- The teeth of a pneumatic actuator's rack push it away from its pinion. This pad takes that push and slides on the cylinder wall.
- Cylinder: 83 mm bore, anodised aluminium, greased.
- Rack: its back is a flat face 38.5 mm from the cylinder's axis, about 13 mm wide and 46 mm long. It has two holes, 3 mm across and 4 mm deep, 14 mm apart along the stroke.
- Load: the rack drives with 4.3 kN at 8 bar, through teeth with a 20° pressure angle. The air pushes the piston either way along the cylinder's axis; the teeth resist 14 mm from that axis, on the pad's side.
- Piston: a wear ring guides its crown, 59 mm along the stroke from the middle of the two holes. The pinion's axis is 44 mm from that ring with the piston fully in, and 66 mm with it fully out, on the same side as the holes.
- Motion: 22 mm each way, 50,000 cycles.
- The pad must stay on the rack while the piston is fitted.
- Quantity: 6,000 a year, two in each actuator.

The side thrust is 4.3 × tan 20° = 1.6 kN. When the air drives the piston inward, its push also tilts the rack toward the wall. Moments about the wear ring give the most that the pad bears, at the outer end of the stroke: (1.6 × 66 + 4.3 × 14) / 59 = 2.8 kN. Over a pad 24 mm long and 10 mm wide, less its draft and corners, that is 2,800 / 230 = 12 MPa, about a fifth of the stress at which acetal yields. Acetal also slides well on greased aluminium, over 50,000 × 44 mm = 2.2 km. At 6,000 a year the pad is moulded complete, with 2° of draft on its sides.

There is 3 mm between the rack and the bore. The pad fills 2.95 mm of it, and its top is curved to a 41.45 mm radius, so it bears over its width instead of on a line.

Two pegs, 3 mm long, locate it, 0.05 mm oversize so that they grip. One is round. The other is a diamond that touches its hole only across the pad, so a small error in the moulded spacing doesn't stop it going in.

CAD program (CadQuery, mm):

```python
"""Guide pad."""

import cadquery as cq

FIT = 0.05
CYLINDER_D = 83
SHOE = 38.5
GUIDE_L = 24
GUIDE_W = 10
PEG_D = 3
PEG_L = 3
PEG_Z = 7
PEG_GRIP, DIAMOND = 0.05, (1.2, 2.6)  # one peg is a diamond pin, which grips only across the pad; its half diagonals

cylinder = (
    cq.Workplane("YZ", origin=(-GUIDE_L, 0, -SHOE))
    .circle(CYLINDER_D / 2 - FIT)
    .extrude(2 * GUIDE_L)
)

peg = cq.Workplane("XY").circle((PEG_D + PEG_GRIP) / 2).extrude(-PEG_L)
diamond_peg = (
    cq.Workplane("XY")
    .polyline([(DIAMOND[0], 0), (0, DIAMOND[1]), (-DIAMOND[0], 0), (0, -DIAMOND[1])])
    .close()
    .extrude(-PEG_L)
    .intersect(peg)
)

pad = (
    cq.Workplane("XY")
    .placeSketch(cq.Sketch().rect(GUIDE_L, GUIDE_W).vertices().fillet(2))
    .extrude(4, taper=2)
    .intersect(cylinder)
    .union(diamond_peg.translate((PEG_Z, 0, 0)))
    .union(peg.translate((-PEG_Z, 0, 0)))
)

result = pad
```
